The hotel robot should look like a host in uniform, and the front of its white body needs one coloured accent in the shape of a bow tie; 1,500 a year.

It sits on the middle of a moulded ABS shell, between the goods door and the screen's housing. Datum: the door opening's top edge. The screen's housing begins 91 mm above it. The tie's centre should be 25 mm above the datum, like a collar under the face.

The shell is curved there. Seen from above, its surface falls back by about 6 mm at 68 mm to either side of the middle, and it also leans slightly with height. The shell must not be pierced. Cleaners wipe it daily, and guests will pick at it. It should be recognised across a lobby.

Picking fingers look for a gap, so the back follows the shell's curve all over and leaves 0.1 mm for adhesive. A flat plate would stand off by about 6 mm at its ends. Matching a surface curved both ways is what moulding does well. ABS coloured right through can't be wiped or scratched white, and it bonds well to an ABS shell.

The tie is 137 mm wide and 46 mm high, with a 22 mm waist, so the outline reads from a distance. Centred 25 mm above the door's opening, it ends about 2 mm above that edge.

It is 2.5 mm thick everywhere, which cools evenly and stands proud enough to cast a shadow line. The wings' corners are rounded by 9 mm and the waist by 25 mm, so a cloth doesn't catch on the outline's points. The front edge stands 2.6 mm proud of the shell, and if it were sharp a cloth would still catch there, so it is rounded by 0.5 mm all round. The sides close in toward the front by 1 degree, because straight ones would scrape along the mould as the tie leaves it.

The part in build123d (millimetres):

```python
"""Bow tie, at its place on the robot: Z is the height above the floor, with the door opening's top edge at Z = 663, and the front is -Y."""

import math
from bisect import bisect
from functools import cache
from itertools import accumulate
from build123d import *

def slope(angle):
    return math.tan(math.radians(angle))


BODY_ROWS = ((292, 189, 189, 2.7), (400, 188, 188, 2.69), (510, 187, 187, 2.68), (620, 186, 186, 2.66), (730, 185, 184, 2.6), (830, 183, 181, 2.34), (925, 182, 177, 2.06))
LEAN = 1.5
CREST = 6
TIE_W, TIE_H, TIE_WAIST, TIE_Z = 137, 43, 22, 688
DRAFT, FRONT_R = 1, 0.5  # the lean of the sides, and the radius round the front


def outline(z, a, b, n, centre=0.0, lean=0.0, way=-1):
    """Half of a rounded-square section, on the side of Y given by way."""
    turns = [k * math.pi / 400 for k in range(401)]
    rise = [abs(math.sin(t)) ** (2 / n) if 0 < k < 400 else 0 for k, t in enumerate(turns)]
    fine = [Vector((a - lean * b * r) * math.copysign(abs(math.cos(t)) ** (2 / n), math.cos(t)), centre + way * b * r, z) for t, r in zip(turns, rise)]
    run = [0, *accumulate((q - p).length for p, q in zip(fine, fine[1:]))]
    spots = [(bisect(run, s := run[-1] * k / 16) - 1, s) for k in range(1, 16)]
    points = [fine[0], *(fine[i] + (fine[i + 1] - fine[i]) * ((s - run[i]) / (run[i + 1] - run[i])) for i, s in spots), fine[-1]]
    ends = [Vector(-lean, way * end, 0).normalized() * (run[-1] / 16) for end in (1, -1)]
    return Edge.make_spline(points, ends, parameters=list(range(17)), scale=False)


def half_section(row, inset):
    z, a, b, n = row
    edge = outline(z, a - inset, b + CREST - inset, n, CREST, slope(LEAN))
    return Wire([edge, Edge.make_line(edge @ 1, edge @ 0)])


@cache
def trunk(inset):
    return Solid.make_loft([half_section(row, inset) for row in BODY_ROWS])


w, h, waist = TIE_W / 2, TIE_H / 2, TIE_WAIST / 2
with BuildPart() as tie:
    with BuildSketch(Plane.XZ.offset(178).shift_origin((0, -178, TIE_Z))):  # just behind the wings' ends, so that the draft hardly narrows the tie
        Polygon((-w + 6, -h - 4), (-16, -waist), (16, -waist), (w - 6, -h - 4), (w + 1, 0), (w - 6, h + 4), (16, waist), (-16, waist), (-w + 6, h + 4), (-w - 1, 0), align=None)
        fillet(vertices().filter_by(lambda v: abs(v.Y) > h), 9)
        fillet(vertices().filter_by(lambda v: abs(v.Y) < waist + 1), 25)
    extrude(amount=40, taper=DRAFT)
    add(trunk(-2.6), mode=Mode.INTERSECT)
    fillet(tie.faces().sort_by(Axis.Y)[0].edges(), FRONT_R)
    add(trunk(-0.1), mode=Mode.SUBTRACT)

result = tie.part
```
